Left side plate of a toy's spring motor, inner face 5.4 from the centre plane. Coordinates (rearward, up) from the winding axis, in mm.

- Shafts: 3.2 at (0, 0); 2.2 at (0, −9.56); 1.3 at (−7.16, −9.56) and (−9.91, −3.67). Module 0.4 gears need these true to 0.07. A 2.0 shaft for the shoulders is at (0, 27.3).
- Right plate: 10.8 away; join it as you like.
- Spring cup: 18.4 across, centred at (0, 1), with 2.4 wide tongues at 10°, 90° and 170°. It pulls with 47 N·mm.
- Body shell: inner face 15.07 rearward, with a slot 3.1 × 0.8 at 2.5 up, 5.75 from the centre plane.
- A leg bar slides on the shoulder shaft, 6.6 from the centre plane.
- Keep clear: a 12 wide weight swinging 22 from (−9.91, −3.67), between 51° and 85°.

50,000 a year, lightly oiled.

Gear centres matter most, so the four train holes are pierced at one stroke in a flat blank, before any bending. The sheet is 0.5 mm DC01, zinc coated. The spring's 47 N·mm is only about 5 N at the cup's wall, which three slots pass into the plate.

Separate spacers would mean more pieces to hold while the shafts are lined up. Here four arms of the same blank, 4.4 mm wide, fold across as pillars. Their shoulders set the 10.8 mm gap, and 2.4 mm tabs go on through the right plate and are bent over. The pillars stand in front of and behind the wheels, clear of the swinging weight.

A narrow mast carries the shoulder shaft. Round that hole the sheet is embossed outward by 0.6 mm, so the leg bar slides on a small ring, 0.1 mm away, instead of on the whole plate. A lug at the rear meets the body shell, and its 3 mm tab goes through the slot.

The model, in CadQuery:

```python
"""Motor frame. X is rearward and Y up from the winding axis; Z points outward from the plate's inner face, 5.4 from the centre plane."""

import math
import cadquery as cq

TIN = 0.25
STRIP = 0.4  # soles, inner legs, arm plates and spring cup
PLATE = 0.5  # motor plates
NEST = TIN + 0.03  # a back half is so much smaller than the front half that it slips into
PLAY = 0.1  # at pins and beside tabs
PIVOT_PLAY = 0.05  # in the seats of arbor, main wheel and crankshaft
TORSO_DEEP = 15.6
MODULE = 0.4
MAIN_TEETH, CRANK_TEETH, SECOND_TEETH, ESCAPE_TEETH = 39, 9, 27, 9
MESH_SET = 0.04  # the holes stand so much closer, as the teeth push the pivots apart in their play
CRANK_AT = MESH_SET - MODULE * (MAIN_TEETH + CRANK_TEETH) / 2
ESCAPE_AT = (MESH_SET - MODULE * (SECOND_TEETH + ESCAPE_TEETH) / 2, CRANK_AT)
MOTOR_HALF = 5.4  # inside the plates
MOTOR_OUT = MOTOR_HALF + PLATE
MOTOR_FRONT, MOTOR_REAR, MOTOR_TOP, MOTOR_BOTTOM = -13.7, 11, 16, -14
MAST_HALF, MAST_ROOT, MOTOR_CHAMFER = 3.5, (-1.4, 7), (5, 3)  # the mast carries the shoulder shaft; lower corners, front and rear
MAST_BOSS = 3.6  # an emboss round the shaft, on which the leg's fork slides
PILLARS = [(-1, 0.5), (-1, 12), (1, -7), (1, 12)]  # front or rear, height
PILLAR_W = 4.4
PILLAR_TAB_W = 2.4
PLATE_R = 0.25
MOUNT_AT, MOUNT_W, MOUNT_TAB_W = 2.5, 12, 3  # the lugs that carry the torso
MOUNT_FACE = TORSO_DEEP - NEST - TIN
MOUNT_KNEE = MOUNT_FACE + TIN - PLATE_R
ARBOR_D = 3.2
BARREL_R = 9.2
BARREL_RISE = 1
BARREL_TABS = (10, 90, 170)
BARREL_TAB_W = 2.4
SHAFT_D = 2.2
PIVOT_D = 1.3
PALLET_WAY = 115
PALLET_FAR = 6.5
PALLET_AT = (ESCAPE_AT[0] + PALLET_FAR * math.cos(math.radians(PALLET_WAY)),
             ESCAPE_AT[1] + PALLET_FAR * math.sin(math.radians(PALLET_WAY)))
SHOULDER_AT = 27.3
LEG_IN = 6.6
SHOULDER_D = 2


def bent(x, y, z, dx, dz, width):
    """A strip bent square: its outer corner is at x, z, and its arms reach dx and dz from there."""
    tx, tz = math.copysign(PLATE, dx), math.copysign(PLATE, dz)
    return (
        cq.Workplane("XZ", origin=(0, y, 0))
        .polyline([(x, z), (x + dx, z), (x + dx, z + tz), (x + tx, z + tz), (x + tx, z + dz), (x, z + dz)])
        .close()
        .extrude(width / 2, both=True)
        .edges(cq.selectors.NearestToPointSelector((x, y, z))).fillet(PLATE_R + PLATE)
        .edges(cq.selectors.NearestToPointSelector((x + tx, y, z + tz))).fillet(PLATE_R)
    )


def pillar_y(end):
    """The outer face of a front or rear pillar."""
    return MOTOR_REAR if end > 0 else MOTOR_FRONT


PIVOTS = ((0, 0), (0, CRANK_AT), ESCAPE_AT, PALLET_AT)
BOSS_H = LEG_IN - PLAY - MOTOR_OUT


def motor_plate(front, rear, arbor_hole):
    """Body, mast for the shoulder shaft, lug for the torso, and the pivot holes."""
    mast, (chin, heel) = SHOULDER_AT + MAST_HALF, MOTOR_CHAMFER
    corners = (
        (front, MOTOR_TOP, 1), (front, MOTOR_BOTTOM + chin, 2), (front + chin, MOTOR_BOTTOM, 2),
        (rear - heel, MOTOR_BOTTOM, 2), (rear, MOTOR_BOTTOM + heel, 1), (rear, MOTOR_TOP, 1),
        (MAST_ROOT[1], MOTOR_TOP + 2, 1), (MAST_HALF, mast, 2), (-MAST_HALF, mast, 2), (MAST_ROOT[0], MOTOR_TOP, 1),
    )
    plate = cq.Workplane("XY").polyline([c[:2] for c in corners]).close().extrude(PLATE)
    for x, y, radius in corners:
        plate = plate.edges(cq.selectors.NearestToPointSelector((x, y, PLATE / 2))).fillet(radius)
    lug = (
        cq.Workplane("XY", origin=(MOUNT_FACE - 4, MOUNT_AT, 0))
        .rect(8, MOUNT_W)
        .extrude(PLATE)
        .edges("|Z").fillet(0.5)
    )
    plate = plate.union(lug)
    for at, d in zip(PIVOTS, (arbor_hole, SHAFT_D + PIVOT_PLAY, PIVOT_D + PLAY, PIVOT_D + PLAY)):
        plate = plate.cut(cq.Workplane("XY", origin=(*at, -PLATE)).circle(d / 2).extrude(3 * PLATE))
    return plate


def motor_frame():
    """The left plate: four pillars fold across to the cover, and three slots take the tabs of the spring cup."""
    setback = PLATE + PLATE_R
    frame = motor_plate(MOTOR_FRONT + setback + 0.3, MOTOR_REAR - setback - 0.3, ARBOR_D + PIVOT_PLAY)

    for angle in BARREL_TABS:
        slot = (
            cq.Workplane("XY")
            .box(STRIP + 0.3, BARREL_TAB_W + PLAY, 4 * PLATE)
            .edges("|Z").fillet(0.13)
            .translate((BARREL_R - 0.15, 0, 0))
            .rotate((0, 0, 0), (0, 0, 1), angle)
            .translate((0, BARREL_RISE, 0))
        )
        frame = frame.cut(slot)

    for end, y in PILLARS:
        x = pillar_y(end)
        pillar = (
            bent(x, y, PLATE, -2 * end, -(PLATE + 2 * MOTOR_HALF), PILLAR_W)
            .faces("<Z").edges("|X").fillet(0.25)
        )
        tab = (
            bent(x, y, -(2 * MOTOR_HALF + 2 * PLATE), -end * (setback + 1.4), 2, PILLAR_TAB_W)
            .faces("<X" if end > 0 else ">X").edges("|Z").fillet(0.8)
        )
        frame = frame.union(pillar.union(tab))

    mount_tab = (
        bent(MOUNT_KNEE + setback, MOUNT_AT, 0, -2, setback + 1.8, MOUNT_TAB_W)
        .faces(">Z").edges("|X").fillet(1)
    )
    return frame.union(mount_tab)


def boss(z):
    return cq.Workplane(
        obj=cq.Solid.makeCone(MAST_BOSS / 2 + BOSS_H, MAST_BOSS / 2, BOSS_H, cq.Vector(0, SHOULDER_AT, z))
    )


shaft_hole = (
    cq.Workplane("XY", origin=(0, SHOULDER_AT, PLATE))
    .circle((SHOULDER_D + PLAY) / 2)
    .extrude(2 * BOSS_H, both=True)
)

result = motor_frame().union(boss(PLATE)).cut(boss(0)).cut(shaft_hole)
```
